A slide block rides on a vertical 25 mm shaft. Its lower ball bush, 40 mm in diameter, sits in a pocket open below and must not drop out. The same part steadies a long square tube that hangs from the block's top. The datum is the shaft's axis, with x outward and y to the rear.

- Block's lower face: x from −23 to 23, y from −38 to 24.6 mm, with M5 threads at (±18, 20) and (0, −30).
- Tube: 50.8 mm square, centred on (−8, 50). It passes through and is fitted later, from below.
- Sensor on the tube's −x face: 8 mm thick, 13 mm wide, centred on y = 50. One side of the machine has it.
- A 45 mm stop collar on the shaft may land on the part with 1,370 N.
- The other side of the machine is a mirror image.
- 200 a year.

Everything lies in one plane, so a flat plate does both jobs. Turned over, it fits the other side of the machine. I laser-cut it from 1.9 mm 5052, then tumble and anodise it.

The shaft hole is 31 mm. It clears the shaft by 3 mm and still covers a 4.5 mm ring of the bush. The stop collar presses the plate flat against the block, so the plate isn't bent: 1,370 N on about 270 mm² is 5 MPa.

The window for the tube is 51.6 mm square, 0.4 mm clear a side, with a notch for the sensor. The rim round it is at least 3.6 mm wide, enough to stop the tube from swinging. The narrowest place is 1.45 mm, between a screw hole and the window. It lies flat against the block and carries no bending.

The part in build123d (millimetres):

```python
"""Bush retainer. It also steadies the spring tube and its sensor."""

from build123d import *

CLEAR = {3: 3.4, 4: 4.5, 5: 5.5, 6: 6.6, 8: 9, 10: 11}  # ISO 273 medium
TUBE_WALL = 1.6
ROD_X = 358
SCREW_X = 350
SCREW_Y = 50
CARRIAGE_BACK = -38
SLIDE_W = 46
JAW_SCREWS = ((-18, 20), (18, 20), (0, -30))
RETAINER_T = 1.9
RETAINER_HOLE = 31
SPRING_TUBE_W = 50.8
SPRING_AT = (SCREW_X - ROD_X, SCREW_Y)
SLIDE_REAR = SCREW_Y - SPRING_TUBE_W / 2
TUBE_PLAY = 0.8
FLOAT_SENSOR = (8, 13, 270)


def jaw_plate(rim, inner_rim):
    """The outline of a plate on a jaw of the left slide block; it reaches past the spring tube by the rims."""
    half, (x, y) = SPRING_TUBE_W / 2, SPRING_AT
    with BuildSketch() as outline:
        Polygon((-SLIDE_W / 2, CARRIAGE_BACK), (SLIDE_W / 2, CARRIAGE_BACK), (SLIDE_W / 2, SLIDE_REAR), (x + half + rim, y + half + rim),
                (x - half - inner_rim, y + half + rim), (x - half - inner_rim, SLIDE_REAR), align=None)
        fillet(outline.vertices(), TUBE_WALL + 1)
        Circle(RETAINER_HOLE / 2, mode=Mode.SUBTRACT)
        with Locations(*JAW_SCREWS):
            Circle(CLEAR[5] / 2, mode=Mode.SUBTRACT)
    return outline.sketch


with BuildPart() as plate:
    extrude(jaw_plate(4, 4 + FLOAT_SENSOR[0]), RETAINER_T / 2, both=True)
    with BuildSketch(), Locations(SPRING_AT):
        RectangleRounded(SPRING_TUBE_W + TUBE_PLAY, SPRING_TUBE_W + TUBE_PLAY, TUBE_WALL)
        with Locations((-SPRING_TUBE_W / 2, 0)):
            RectangleRounded(2 * FLOAT_SENSOR[0] + TUBE_PLAY, FLOAT_SENSOR[1] + TUBE_PLAY, 0.5)
    extrude(amount=RETAINER_T, both=True, mode=Mode.SUBTRACT)

result = plate.part
```
